Where a drone's right rear wing leaves the tail, it climbs at 35° to a kink. Design that section's skin. Origin: spar centre at the tail; x outboard, y forward, z up, mm.

- Spar: 20 × 10 tube toward the kink at (192, −57, 134), ending 10 short of it. A bent joiner, 16.7 × 6, runs from inside it through the kink into the next spar.
- Tail: wing section 171 × 19.6; 12 × 4 tongue 55 behind the spar, 22 deep, M3 screw from below 13 in; 22 × 9 connector 23.5 ahead, 6 long, 5 deep.
- Next panel, from the kink, running 16.5° forward and falling 2.6°: section 110 × 16.5, two 3 mm dowels 23 ahead and 42 behind, 4 deep along its span.
- Rotor pod: flat top at z 129, back end at (178, 25). Its spigot, 20 × 10.9 and 40 long, starts 1.9 below the top; M3 screws from below, 5 and 35 behind that end. The rotor lifts 19 N, 90 ahead of it.

Wires run from the connector to the pod and onward ahead of the spar. A flap servo's lead must cross to behind it. Twenty a year.

The pod is the hard part. Its rotor lifts 19 N, 90 mm ahead of the joint, so a 40 mm spigot is pressed at the mouth with about 19 × 130 / 40 = 62 N. I grow a stub forward from the wing, 26 mm wide, that blends into the leading edge. Its socket is 20.5 × 11.4 mm, which leaves 2.75 mm of wall at the sides and 1.65 mm on top. The screws sit in countersinks underneath.

A shape with a stub, a rounded kink and crossing ducts suits sintered PA12, which needs no tool and no draft. The wing is hollow in three bays with 1 mm skins and 2.4 mm ribs, and both skins thicken along the spar for the bond. Solid material stays round the tongue and the connector.

The main duct, 7 × 8 mm, runs ahead of the spar. The servo's lead crosses over the tube 35 mm out from the tail, where the section is still deep, and goes on in a 4.5 mm duct behind it.

The part in build123d (millimetres):

```python
"""V root right, drawn in the aircraft's frame: the brief's origin lies at (150, -330.3, 143.6), and the axes point the same ways."""

from functools import cache
from math import atan, copysign, cos, pi, radians, sin, sqrt, tan
from typing import NamedTuple
from build123d import *

class Station(NamedTuple):
    """A section of the wing loop: the spar's place, chord, leading edge ahead of the spar, thickness, lean seen from behind, incidence and camber."""

    x: float
    y: float
    z: float
    chord: float
    lead: float
    thick: float
    tilt: float
    incidence: float
    camber: float


V_ANGLE = 35
CAMBER = 0.03  # share of the chord, highest at the spar
FRONT_ROOT = Station(150, 400, 55, 106, 29, 17, 0, 4.5, CAMBER)
FRONT_KINK = Station(288, 393, 43, 66, 23, 14, 0, 4.5, CAMBER)
FRONT_CORNER = Station(997, 113, 66, 62, 22, 14, 0, 4.5, CAMBER)
REAR_CORNER = Station(992, -194, 248, 52, 19, 13.6, 0, 2, CAMBER)
REAR_KINK = Station(342, -387, 278, 110, 32, 16.5, 0, 2, CAMBER)
TAIL_CORNER = Station(122, -322, 124, 180, 47, 20, V_ANGLE, 2, CAMBER)
FRONT_SPLIT = 560
FRONT_END = 878
V_START = 150
REAR_SPLIT = 580
REAR_END = 912
KINK_ROUND = 9
SKIN, TRAILING_EDGE = 1, 1
END_RIB, RIB = 5, 2
SPAR_W = 20
SPAR_H = 10
SPAR_R = 2
SPAR_PLAY = 0.3
SPAR_LAND = 19.4
LOCATOR_D, LOCATOR_L, LOCATOR_PLAY = 3, 8, 0.2  # two dowels clock each panel on the last
FRONT_DOWELS, GULL_DOWELS, REAR_DOWELS = (16.5, -22), (23, -42), (21, -33)  # ahead of the spar
TONGUE_L, TONGUE_W, TONGUE_T, TONGUE_HOLES = 44, 12, 4, 26
TONGUE_PLAY, TONGUE_SEAT, LEAD_IN = 0.4, 5.4, 0.8
FRONT_TONGUE, REAR_TONGUE, TIP_TONGUE = 17.5, -55, 0  # ahead of the spar
REAR_DUCT = (13.4, -0.8, 7, 8)
SERVO_LANE, SERVO_DUCT_D, CROSSING_X, CROSSING_Z = -12.2, 4.5, 185, 6.3  # a rear servo's lead crosses over the spar in the V root
ROOT_PLUG_W, ROOT_PLUG_H, ROOT_PLUG_L, ROOT_SOCKET_L = 22, 9, 6, 12  # the connector that mates as a wing slides home
ROOT_PLUG_AT = (-23, 0), (23.5, -0.6)  # front and rear: ahead of the spar, above the mean line
REAR_LIFT_X = (328, 600)
REAR_REACH = 135
REAR_POD_Z = (273, 263)
POD = [
    (-24, 4, -14, -7, 2.2), (-20, 12, -20, 0, 2.3), (-11, 19, -24, 5, 2.6), (3, 21, -26, 6, 2.7), (20, 19.2, -24.6, 6, 2.8),
    (38, 17.1, -22.3, 5.6, 2.9), (55, 15.5, -20, 5, 3), (68, 14.5, -18.6, 4.3, 3.1), (80, 13.6, -17.4, 3.6, 3.3), (90, 13, -16.5, 3, 3.4),
]
REAR_POD_SCREWS = (95, 125)
PLUG_W, PLUG_Z, PLUG_L = 20, (-12.8, -1.9), 40  # the rear pod's spigot
STUB_SEAT, STUB_WIRES = -16.2, -4.7
M3_CLEAR = 3.4
M3_SINK = 6.8
PIN_PLAY, SEAT_PLAY = 0.3, 0.4  # on the diameter, in sintered holes
CUT = Mode.SUBTRACT
X, Y, Z = Vector(1, 0, 0), Vector(0, 1, 0), Vector(0, 0, 1)


def rod(start, end, d, mode=Mode.ADD):
    """A round boss or bore between two points."""
    way = Vector(end) - Vector(start)
    add(Solid.make_cylinder(d / 2, way.length, Plane(start, z_dir=way)), mode=mode, clean=False)


def block(xs, ys, zs, mode=Mode.ADD, on=Plane.XY):
    """A pad or pocket between limits on a plane's three axes."""
    corner = on.from_local_coords((min(xs), min(ys), min(zs)))
    sizes = (max(v) - min(v) for v in (xs, ys, zs))
    add(Solid.make_box(*sizes, Plane(corner, on.x_dir, on.z_dir)), mode=mode, clean=False)


def plate(on, w, h, r, depth, mode=Mode.ADD):
    """A pad or pocket with round corners, standing on a plane."""
    with BuildSketch(on) as outline:
        RectangleRounded(w, h, r)
    extrude(outline.sketch, amount=depth, dir=on.z_dir, mode=mode, clean=False)


def countersink(seat, inward, depth):
    """The hole for an M3 countersunk screw whose head lies at seat."""
    with BuildSketch(Plane(seat, x_dir=Plane(seat, z_dir=inward).x_dir, z_dir=Plane(seat, z_dir=inward).x_dir.cross(inward))) as half:
        Polygon((0, -15), (M3_SINK / 2, -15), (M3_SINK / 2, 0), (3.36, 0), (M3_CLEAR / 2, 1.66), (M3_CLEAR / 2, depth), (0, depth), align=None)
    revolve(half.sketch, Axis(seat, inward), mode=CUT, clean=False)


def lead_in(mouth, w, h):
    """Flares the mouth of a socket w by h that runs along the plane's Z."""
    add(Solid.make_loft([Wire.make_rect(w + 2 * grow, h + 2 * grow, mouth.offset(depth)) for depth, grow in ((-3, 2 * LEAD_IN), (-1, 2 * LEAD_IN), (3, -LEAD_IN))], ruled=True), mode=CUT, clean=False)


def both(v):
    return -v, v


def at(origin, z=Z, x=None):
    return Plane(origin, x_dir=x, z_dir=z) if x else Plane(origin, z_dir=z)


def shifted(plane, x=0, y=0, z=0, flip=False):
    return Plane(plane.from_local_coords((x, y, z)), plane.x_dir, -plane.z_dir if flip else plane.z_dir)


def blend(weights, stations):
    return Station(*(sum(w * v for w, v in zip(weights, column)) for column in zip(*stations)))


def between(a, b, x):
    share = (x - a.x) / (b.x - a.x)
    return blend((1 - share, share), (a, b))


def root_wing(x):
    return between(FRONT_ROOT, FRONT_KINK, x)


def front_wing(x):
    return between(FRONT_KINK, FRONT_CORNER, x)


def v_wing(x):
    return between(TAIL_CORNER, REAR_KINK._replace(tilt=V_ANGLE), x)


def rear_wing(x):
    return between(REAR_KINK, REAR_CORNER, x)


def upward(s):
    return Vector(-sin(radians(s.tilt)), 0, cos(radians(s.tilt)))


def spot(s, ahead=0, above=0):
    """A point of a section, measured from the spar along the mean line and above it."""
    droop = s.camber * s.chord * (ahead / (s.lead if ahead > 0 else s.chord - s.lead)) ** 2
    return Vector(s.x, s.y + ahead, s.z) + upward(s) * (above + ahead * tan(radians(s.incidence)) - droop)


def spanwise(wing):
    return (spot(wing(400)) - spot(wing(300))).normalized()


def on_spar(wing, x, ahead=0, above=0):
    """A cross-section of the spar, or of a lane beside it: X forward, Y upward, Z outboard."""
    s, way = wing(x), spanwise(wing)
    chord = Y + upward(s) * tan(radians(s.incidence))
    return shifted(Plane(spot(s), chord - way * way.dot(chord), way), ahead, above)


def half_depth(u, thick, edge=TRAILING_EDGE):
    """NACA four-digit thickness at the share u of the chord, with a blunt trailing edge."""
    return 5 * thick * (0.2969 * sqrt(u) - 0.126 * u - 0.3516 * u**2 + 0.2843 * u**3 - 0.1036 * u**4) + edge / 2 * u**2


def profile(chord, thick, inset=0, last=1, edge=TRAILING_EDGE):
    """Points (behind the leading edge, above the chord) round an aerofoil, or round the room inside its skin."""
    upper = []
    for k in range(1, 10):
        u = last * (1 - cos(k * pi / 18))
        lean = atan((half_depth(u + 1e-4, thick, edge) - half_depth(u, thick, edge)) / (1e-4 * chord))
        upper.append((u * chord + inset * sin(lean), half_depth(u, thick, edge) - inset * cos(lean)))
    return [*upper[::-1], (inset, 0), *((back, -up) for back, up in upper)]


def closed(points):
    return Wire([Edge.make_spline(points, parameters=list(range(len(points)))), Edge.make_line(points[-1], points[0])])


def wing_loft(stations, inset=0, last=1, frame=Plane.XY):
    return Solid.make_loft([closed([frame.to_local_coords(spot(s, s.lead - back, up)) for back, up in profile(s.chord, s.thick, inset, last)]) for s in stations])


def run_length(wing, start, end):
    return (spot(wing(end)) - spot(wing(start))).length


def bays(wing, start, end, count, last=0.84):
    """The rooms between a panel's ribs, ahead of and behind the spar."""
    pitch = (end - start + RIB) / count
    add([wing_loft([wing(start + k * pitch), wing(start + (k + 1) * pitch - RIB)], SKIN, last) for k in range(count)], clean=False)
    block(both(SPAR_LAND / 2), both(20), (-20, run_length(wing, start, end) + 20), CUT, on_spar(wing, start))


def duct(wing, start, end, ahead, above, w, h):
    plate(on_spar(wing, start, ahead, above), w, h, 2, run_length(wing, start, end), CUT)


def spar_bore(wing, start, end):
    plate(on_spar(wing, start), SPAR_W + SPAR_PLAY, SPAR_H + SPAR_PLAY, SPAR_R + SPAR_PLAY / 2, run_length(wing, start, end), CUT)


def servo_duct(wing, start, end):
    rod(on_spar(wing, start, SERVO_LANE).origin, on_spar(wing, end, SERVO_LANE).origin, SERVO_DUCT_D, CUT)


def gull_kink(start, end):
    """Sections round the rear wing's kink, which runs from 0 to 1."""
    corners = [v_wing(REAR_KINK.x - KINK_ROUND * cos(radians(V_ANGLE))), REAR_KINK._replace(tilt=V_ANGLE / 2), rear_wing(REAR_KINK.x + KINK_ROUND)]
    return [blend(((1 - t) ** 2, 2 * t * (1 - t), t * t), corners) for t in (start + (end - start) * k / 3 for k in range(4))]


PANEL_JOINTS = [
    [at(spot(joint, ahead), spanwise(wing)).offset(-LOCATOR_L / 2) for ahead in dowels]
    for joint, dowels, wing in (
        (FRONT_KINK, FRONT_DOWELS, front_wing), (front_wing(FRONT_SPLIT), FRONT_DOWELS, front_wing),
        (gull_kink(0, 0.5)[-1], GULL_DOWELS, rear_wing), (rear_wing(REAR_SPLIT), REAR_DOWELS, rear_wing),
    )
]


def dowel_holes(*joints):
    for place in (place for joint in joints for place in PANEL_JOINTS[joint]):
        rod(place.offset(-0.2).origin, place.offset(LOCATOR_L + 0.2).origin, LOCATOR_D + LOCATOR_PLAY, CUT)


def tongue_place(wing, x, ahead, way=None):
    """The middle of a tongue in the joint at x: X along it, Z upward."""
    way = way or spanwise(wing)
    return Plane(spot(wing(x), ahead), way, upward(wing(x)) - way * way.dot(upward(wing(x))))


TONGUES = dict(
    front=tongue_place(root_wing, FRONT_ROOT.x, FRONT_TONGUE),
    rear=tongue_place(v_wing, V_START, REAR_TONGUE),
    foot=tongue_place(front_wing, FRONT_END, TIP_TONGUE, X),
    head=tongue_place(rear_wing, REAR_END, TIP_TONGUE, X),
)


def root_plug_place(wing, x, ahead, above):
    """The face on which a wing's connector mates: X away from the spar, Z outboard."""
    spar = on_spar(wing, x)
    return at(spot(wing(x), ahead, above) - spar.z_dir, spar.z_dir, spar.x_dir * copysign(1, ahead))


ROOT_PLUGS = [root_plug_place(root_wing, FRONT_ROOT.x, *ROOT_PLUG_AT[0]), root_plug_place(v_wing, V_START, *ROOT_PLUG_AT[1])]


def root_plug_seat(face, wing_side=0, body_side=0):
    """The seats of both halves, and the ways for their wires beyond them."""
    plate(face.offset(-ROOT_SOCKET_L), ROOT_PLUG_W + PIN_PLAY, ROOT_PLUG_H + PIN_PLAY, 1, ROOT_SOCKET_L + ROOT_PLUG_L, CUT)
    if wing_side:
        plate(shifted(face, -1.7, 0, ROOT_PLUG_L - 0.5), ROOT_PLUG_W + 0.6, ROOT_PLUG_H - 1.4, 1.5, wing_side, CUT)
    if body_side:
        plate(face.offset(-ROOT_SOCKET_L - body_side), ROOT_PLUG_W - 2, ROOT_PLUG_H - 1.6, 1.5, body_side + 1, CUT)


def tongue_screw(tongue, end):
    return at(tongue.from_local_coords((end * TONGUE_HOLES / 2, 0, -TONGUE_SEAT)), -tongue.z_dir, tongue.x_dir)


def tongue_boss(tongue):
    """Keeps a room clear of a tongue's socket."""
    block(both(TONGUE_L / 2 + 2), both(TONGUE_W / 2 + 2), both(25), CUT, tongue)


def tongue_socket(tongue, end):
    """The socket for a tongue's inner (-1) or outer (1) end, and the hole for its screw."""
    depth = TONGUE_T + TONGUE_PLAY
    plate(tongue.offset(-depth / 2), TONGUE_L + 1, TONGUE_W + TONGUE_PLAY, 4, depth, CUT)
    lead_in(at(tongue.origin, tongue.x_dir * end, tongue.y_dir), TONGUE_W + TONGUE_PLAY, depth)
    countersink(tongue_screw(tongue, end).origin, tongue.z_dir, TONGUE_SEAT + 3.4)


REAR_PODS = [at((x, s.y + s.lead + REAR_REACH, z), Z, -X) for x, s, z in zip(REAR_LIFT_X, (v_wing(REAR_LIFT_X[0]), rear_wing(REAR_LIFT_X[1])), REAR_POD_Z)]


def oval(y, w, low, high, n, inset=0, on=Plane.XY):
    """A section across y: an ellipse if n is 2."""
    middle, w, h = (low + high) / 2, w - inset, (high - low) / 2 - inset
    turns = [(sin(k * pi / 24), cos(k * pi / 24)) for k in range(25)]
    reach = [(s**n + abs(c) ** n) ** (-1 / n) for s, c in turns]
    halves = []
    for side in (1, -1):
        points = [on.from_local_coords((side * w * s * r, y, middle + side * h * c * r)) for (s, c), r in zip(turns, reach)]
        halves.append(Edge.make_spline(points, [on.x_dir * (way * side * w * pi / 24) for way in (1, -1)], parameters=list(range(25)), scale=False))
    return Wire(halves)


def hull(rows, on=Plane.XY):
    return Solid.make_loft([oval(*row, on=on) for row in rows])


def stub(pod, wing):
    """The stub that carries a rear pod."""
    nose = spot(wing(pod.origin.X), wing(pod.origin.X).lead).Z - pod.origin.Z
    y, w, low, _, n = POD[-1]
    rows = [
        (y, w, low, 0, 4), (99, w, low, 0.4, 4), (108, w, low, 1, 4), (126, w, low, max(2, nose + 2.5), n),
        (143, w - 0.5, nose - 16, max(4, nose + 4), 2.8), (157, 9, nose - 9, nose + 3, 2.4), (169, 3, nose - 3, nose + 1, 2.2),
    ]
    add(hull(rows, pod), clean=False)


def stub_socket(pod, wing):
    start = POD[-1][0]
    plate(at(pod.from_local_coords((0, start - 1, sum(PLUG_Z) / 2)), pod.y_dir, pod.x_dir), PLUG_W + SEAT_PLAY + 0.1, PLUG_Z[1] - PLUG_Z[0] + SEAT_PLAY + 0.1, 3, PLUG_L + 1.5, CUT)
    for y in REAR_POD_SCREWS:
        countersink(pod.from_local_coords((0, y, STUB_SEAT)), Z, 5)
    mouth, lane = pod.from_local_coords((0, start + PLUG_L - 3, STUB_WIRES)), spot(wing(pod.origin.X), REAR_DUCT[0] + 1, REAR_DUCT[1])
    plate(at(mouth, lane - mouth, X), 13, 6, 2.5, (lane - mouth).length, CUT)


@cache
def make_v_root_right():
    bend = gull_kink(0, 0.5)
    with BuildPart() as room:
        bays(v_wing, V_START + END_RIB, bend[0].x - 1, 3, 0.88)
        tongue_boss(TONGUES["rear"])
        block(both(ROOT_PLUG_W / 2 + RIB), both(15), (-10, ROOT_PLUG_L + RIB), CUT, ROOT_PLUGS[1])
    with BuildPart() as panel:
        add(wing_loft([v_wing(V_START), bend[0]]))
        add(wing_loft(bend), clean=False)
        stub(REAR_PODS[0], v_wing)
        add(room.part, mode=CUT, clean=False)
        dowel_holes(2)
        spar_bore(v_wing, V_START - 10, REAR_KINK.x + 8)
        duct(v_wing, V_START, REAR_KINK.x + 8, *REAR_DUCT)
        duct(rear_wing, REAR_KINK.x, REAR_KINK.x + 10, *REAR_DUCT)
        servo_duct(v_wing, CROSSING_X, REAR_KINK.x + 8)
        block(both(SPAR_W / 2 + 1), (SPAR_H / 2 - 1, CROSSING_Z + 1), both(3), CUT, on_spar(v_wing, CROSSING_X))
        root_plug_seat(ROOT_PLUGS[1], wing_side=2 * RIB)
        stub_socket(REAR_PODS[0], v_wing)
        tongue_socket(TONGUES["rear"], 1)
    return panel.part


result = make_v_root_right()
```
